Bonnet for a driverless tow vehicle, 30 a year, orange, dry halls. Coordinates: x from centre, y behind the bumper, z above the floor.

Hinges: pins at y 811, x 0 and ±215; M5 holes ±18 along, 18 ahead. The body behind is 606 wide at z 880 and 756 from z 805 down. Side panels begin on a line from y 708, z 375 to y 812.5, z 590. Magnets touch from below at x ±180, y 47, z 375.

The slope starts at y 30, z 470 and rises 29°. Distances up it: grip cup 100 x 96 at 92, M3 at ±56, ±45; gas-spring rib at 508, M5 at ±97, ±26; sensor bracket, M5 at x -26, 608 and 652; M12 cable gland at 710.

Lamps face 45° outward at x ±313, y 95, z 432, tilted 8°: lit area 124 x 26, M4 at ±37, ±25.

Thirty large covers a year don't pay for a mould or press tool, so the hood is flat facets of 1.5 mm DC01, laser cut and folded. The slope is the base sheet. The nose, the flat top and the side facets all fold down from it, and the seams between them are welded and ground flush before painting.

The nose is 496 wide, with its corners cut at 45° to give the lamps their flat faces. Under the nose a 30 mm flange turns in at z 375. It stiffens the free edge and gives the magnets steel to hold.

The rear edge stops at y 809.5, which leaves an even gap to the body. Below z 590 it slants forward with the side panels.

The cup's opening is 101 x 97, half a millimetre clear all round. Screws pass through clearance holes, since 1.5 mm is too thin to tap. Long cut edges are broken by 0.3 for hands and paint.

CAD program (FreeCAD, mm):

```python
"""Hood."""

import math
import FreeCAD as App
import Part
from FreeCAD import Vector

X = Vector(1, 0, 0)
Z = Vector(0, 0, 1)
SIDES = (1, -1)
CLEAR = {3: 3.4, 4: 4.5, 5: 5.5, 6: 6.6, 8: 9, 10: 11, 12: 13.5}  # ISO 273 medium
BEND_RADIUS = {1.5: 1.5, 2: 2.5, 3: 4, 4: 5, 6: 8}  # inside, by thickness
SEAM_GAP = 0.4  # between flanges that are welded up after folding
EDGE_BREAK = 0.3  # brushed onto the cut edges of large sheets; small ones are tumbled


def pos(x=0, y=0, z=0):
    return App.Placement(Vector(x, y, z), App.Rotation())


def seat(at, out, along):
    """A place on a face: its z points out of the work."""
    out, along = Vector(*out), Vector(*along)
    return App.Placement(Vector(*at), App.Rotation(along, out.cross(along), out, "ZXY"))


def grid(place, xs, ys):
    return [place * pos(x, y) for x in xs for y in ys]


def pm(size):
    return (size, -size)


HALF = 378  # hood, covers and tub
NOSE_Y, NOSE_HALF, NOSE_Z = 30, 248, 470
HOOD_Z, SHOULDER_Z, TOP_Z = 375, 805, 880
TOP_HALF = HALF - (TOP_Z - SHOULDER_Z)
CORNER_Y = NOSE_Y + HALF - NOSE_HALF
SLOPE = 29
SKIN = 1.5
SEAM_Y, PANEL_GAP = 811, 3
KINK_Z, KINK_FOOT_Y = 590, 705  # the hood's rear edge slants forward below the kink
RETURN = 30  # flange under the nose
RISE = math.tan(math.radians(SLOPE))
ON_SLOPE = App.Placement(Vector(0, NOSE_Y, NOSE_Z), App.Rotation(X, SLOPE))  # y runs up the slope
HINGE_X = (215, 0, -215)
HINGE_T = 6
HINGE_HOLES = (18, 18)  # from the middle: along, across
HINGES = [pos(x, SEAM_Y, TOP_Z) for x in HINGE_X]
LEAF_SEATS = [s for h in HINGES for s in grid(h * pos(z=HINGE_T / 2), pm(HINGE_HOLES[0]), [-HINGE_HOLES[1]])]
HANDLE = ON_SLOPE * pos(0, 92)
HANDLE_CUP = (100, 96, 30)
HANDLE_SEATS = grid(HANDLE, pm(56), pm(45))
LAMP_WINDOW = (124, 26)
LAMP_HOLES = grid(pos(), pm(37), pm(25))
LAMP_Z, LAMP_TILT = 432, 8
FRONT_LAMPS = [
    seat((s * (NOSE_HALF + HALF) / 2, (NOSE_Y + CORNER_Y) / 2, LAMP_Z), (s, -1, 0), (1, s, 0))
    * App.Placement(Vector(), App.Rotation(Z, s * LAMP_TILT))
    for s in SIDES
]
LAMP_SEATS = [lamp * h for lamp in FRONT_LAMPS for h in LAMP_HOLES]
SONAR_T = 3
SONAR_SEATS = grid(ON_SLOPE * pos(z=SONAR_T), [-26], (608, 652))
SONAR_GLAND = ON_SLOPE * pos(0, 710)
STRUT_PAD = ON_SLOPE * pos(0, 508)
STRUT_SEATS = grid(STRUT_PAD, pm(97), pm(26))
GLAND_HOLE = 12.3


def pierce(sheet, seats, d, reach=10):
    """Through the sheet that lies within reach of the seat, on either side."""
    drill = Part.makeCylinder(d / 2, 2 * reach, Vector(0, 0, -reach))
    return sheet.cut([drill.transformed(s.toMatrix()) for s in seats])


def window(sheet, seats, size, radius, reach=10):
    width, height = size
    opening = Part.makeBox(width, height, 2 * reach, Vector(-width / 2, -height / 2, -reach))
    opening = opening.makeFillet(radius, [e for e in opening.Edges if e.BoundBox.ZLength > reach])
    return sheet.cut([opening.transformed(s.toMatrix()) for s in seats])


def mirrored(corners):
    return [(-x, y, z) for x, y, z in corners]


def symmetric(corners):
    return [*corners, *mirrored(corners)[::-1]]


def polygon(points):
    return Part.Face(Part.makePolygon([*points, points[0]]))


def fold_up(t, out, *faces):
    """Sheet metal t thick behind faces, each given by its sharp corners; out is the way that the first one looks.

    Each face folds from the first earlier face with which it shares an edge. Other shared edges are seams, left open for the weld.
    """
    r, faces = BEND_RADIUS[t], [[Vector(*p) for p in f] for f in faces]
    rim = lambda f: list(zip(f, f[1:] + f[:1]))
    normal = lambda f: sum((a.cross(b) for a, b in rim(f)), Vector()).normalize()
    if normal(faces[0]).dot(out) < 0:
        faces[0].reverse()
    folds, seams = [], []
    for k, face in enumerate(faces[1:], 1):
        shared = [(j, k, a, b) for j in range(k) for a, b in rim(faces[j]) if a in face and b in face]
        if shared[0][2:] in rim(face):
            face.reverse()
        folds, seams = folds + shared[:1], seams + shared[1:]
    normals = [normal(f) for f in faces]
    flats = [polygon(f) for f in faces]

    def set_back(k, a, b, depth, relief):
        face, along = faces[k], (b - a).normalize()
        inward = normals[k].cross(along)
        strip = lambda p, q, d: polygon([p - inward * 0.1, q - inward * 0.1, q + inward * d, p + inward * d])
        cuts, ends = [], []
        for p, way, near in ((a, -along, face[face.index(a) - 1]), (b, along, face[(face.index(b) + 1) % len(face)])):
            ahead, deep = (near - p).dot(way), (near - p).dot(inward)
            slanted = ahead > 1e-6 and deep > 1e-6
            ends.append(p + way * (depth * ahead / deep + 0.1 if slanted else 0))
            if relief and not slanted:
                cuts.append(strip(p, p + way * t, depth + t / 2))
        flats[k] = flats[k].cut([strip(*ends, depth), *cuts]).Faces[0]

    bends = []
    for i, (j, k, a, b) in enumerate(folds + seams):
        angle, is_fold = normals[j].getAngle(normals[k]), i < len(folds)
        convex = normals[j].cross(normals[k]).dot(b - a) > 0
        depth = (r * is_fold + t * convex) * math.tan(angle / 2) + SEAM_GAP / 2 * (not is_fold)
        set_back(j, a, b, depth, is_fold)
        set_back(k, b, a, depth, is_fold)
        if is_fold:
            bends.append((j, k, a, b, math.degrees(angle), convex, depth))
    solids = [f.extrude(n * -t) for f, n in zip(flats, normals)]
    for j, k, a, b, angle, convex, depth in bends:
        along = (b - a).normalize()
        starts = a + normals[j].cross(along) * depth, a - normals[k].cross(along) * depth
        spans = [
            [(v.Point - p).dot(along) for v in flats[i].Vertexes if (v.Point - p).cross(along).Length < 1e-4]
            for i, p in zip((j, k), starts)
        ]
        crowded = lambda p: sum(p in fold[2:] for fold in folds) > 1
        low = max(map(min, spans)) + t / 2 * crowded(a)
        high = min(map(max, spans)) - t / 2 * crowded(b)
        p, q, n = starts[0] + along * low, starts[0] + along * high, normals[j]
        centre, axis = (p - n * (r + t), along) if convex else (p + n * r, -along)
        solids.append(polygon([p, q, q - n * t, p - n * t]).revolve(centre, axis, angle))
    return solids[0].fuse(solids[1:], 1e-5).removeSplitter()


def break_edges(sheet, t, size):
    """Chamfers the cut edges on both faces of a sheet, but for bend reliefs and the holes under screws and fittings."""
    edges, sides = {}, {}
    for face in sheet.Faces:
        for edge in face.Edges:
            edges.setdefault(edge.hashCode(), edge)
            sides.setdefault(edge.hashCode(), []).append(face)

    def smooth(edge):
        middle = edge.valueAt((edge.FirstParameter + edge.LastParameter) / 2)
        faces = sides[edge.hashCode()]
        one, other = [f.normalAt(*f.Surface.parameter(middle)) for f in (faces[0], faces[-1])]
        return one.dot(other) > 0.999

    skins = sorted(sheet.Faces, key=lambda f: f.Area)[-2:]
    found = {f.hashCode() for f in skins}
    for face in skins:
        for edge in face.Edges:
            if smooth(edge):
                for f in sides[edge.hashCode()]:
                    if f.hashCode() not in found:
                        found.add(f.hashCode())
                        skins.append(f)
    cut = [edges[key] for key, faces in sides.items() if sum(f.hashCode() in found for f in faces) == 1]
    return sheet.makeChamfer(size, [e for e in cut if isinstance(e.Curve, Part.Line) and e.Length > 3 * t])


def slope_point(x, z):
    return (x, NOSE_Y + (z - NOSE_Z) / RISE, z)


back = SEAM_Y - PANEL_GAP / 2
nose, corner = (NOSE_HALF, NOSE_Y, NOSE_Z), (HALF, CORNER_Y, NOSE_Z + (CORNER_Y - NOSE_Y) * RISE)
shoulder, top = slope_point(HALF, SHOULDER_Z), slope_point(TOP_HALF, TOP_Z)
nose_foot, corner_foot = (NOSE_HALF, NOSE_Y, HOOD_Z), (HALF, CORNER_Y, HOOD_Z)
shoulder_back, top_back = (HALF, back, SHOULDER_Z), (TOP_HALF, back, TOP_Z)
facets = [
    [nose_foot, corner_foot, corner, nose],
    [corner_foot, (HALF, KINK_FOOT_Y, HOOD_Z), (HALF, back, KINK_Z), shoulder_back, shoulder, corner],
    [shoulder, shoulder_back, top_back, top],
]
# every facet folds from the slope; the seams are TIG welded and ground flush
hood = fold_up(
    SKIN, Z,
    symmetric([nose, corner, shoulder, top]),
    symmetric([nose_foot, nose]),
    symmetric([top, top_back]),
    *facets,
    *map(mirrored, facets),
    symmetric([nose_foot, (NOSE_HALF - RETURN, NOSE_Y + RETURN, HOOD_Z)]),
)
hood = window(hood, [HANDLE], (HANDLE_CUP[0] + 1, HANDLE_CUP[1] + 1), 8)
hood = pierce(hood, HANDLE_SEATS, CLEAR[3])
hood = window(hood, FRONT_LAMPS, LAMP_WINDOW, 6, reach=3)
hood = pierce(hood, LAMP_SEATS, CLEAR[4], reach=3)
hood = pierce(hood, STRUT_SEATS + SONAR_SEATS + LEAF_SEATS, CLEAR[5])
hood = pierce(hood, [SONAR_GLAND], GLAND_HOLE)
hood = break_edges(hood.Solids[0], SKIN, EDGE_BREAK)

result = hood
Part.show(result)
```
